We need a removable cover for the back of a robot's base, 200 a year. It closes a window 158 × 136 mm in a vertical steel plate, keeps paper dust out, and comes off for a battery change with everything mounted on it.

Datum: the window's centre, x across, y up.

- The plate has four M5 threads at x ±70, y ±74.
- Six push buttons with M7 necks and Ø20 guards must be reachable from outside. Their nuts have to pass through the window.
- A circuit board hangs behind on four M4 spacers at x ±69, y 27 and −57. Its top edge is at y 33.
- Neighbouring fittings leave room from x −93 to 100 and y −84 to 84.

Loads are a thumb on a button and the board's small weight.

Nothing here needs depth, so the cover is a flat blank: 3 mm mild steel, laser-cut, tumbled to take the edges off, and painted. There is no bend and no tool to pay for.

At 182 × 160 mm it overlaps the window by 12 mm all round. That covers the screw line at y ±74 and stays inside the room left by the neighbours. The corners are rounded to 8 mm.

The buttons stand in one row at y 58, 27 mm apart. That leaves 7 mm between their guards, keeps them above the board, and lets their nuts clear the window's edge at y 68. Their holes are 7.2 mm.

Four 5.5 mm holes take the M5 screws and four 4.5 mm holes the spacers' screws. The board and buttons therefore come out with the cover as one unit.

The part in FreeCAD (millimetres):

```python
"""Service cover."""

import FreeCAD as App
import Part
from FreeCAD import Vector

CLEAR = {3: 3.4, 4: 4.5, 5: 5.5, 6: 6.6, 8: 9, 10: 11, 12: 13.5, 16: 17.5, 20: 24}
SHEET = 3


def grid(wide, high):
    return [(i * wide / 2, k * high / 2) for i in (-1, 1) for k in (-1, 1)]


def panel(wide, high, thick, radius):
    box = Part.makeBox(wide, high, thick, Vector(-wide / 2, -high / 2, 0))
    corners = [e for e in box.Edges if abs(e.BoundBox.ZLength - thick) < 0.01]
    return box.makeFillet(radius, corners)


SERVICE_SIZE = (182, 160)
SERVICE_RIM = 12
SERVICE_SCREWS = grid(140, SERVICE_SIZE[1] - SERVICE_RIM)
BUTTONS = [(27 * (k - 2.5), 58) for k in range(6)]
BOARD_AT = (0, -15)
BOARD_SIZE = (150, 96)
BOARD_SCREWS = grid(BOARD_SIZE[0] - 12, BOARD_SIZE[1] - 12)
SERVICE_HOLES = [(SERVICE_SCREWS, CLEAR[5]), (BUTTONS, 7.2), ([(BOARD_AT[0] + x, BOARD_AT[1] + y) for x, y in BOARD_SCREWS], CLEAR[4])]

sheet = panel(*SERVICE_SIZE, SHEET, 8)
holes = [Part.makeCylinder(d / 2, SHEET + 2, Vector(x, y, -1)) for points, d in SERVICE_HOLES for x, y in points]

result = sheet.cut(holes)
Part.show(result)
```
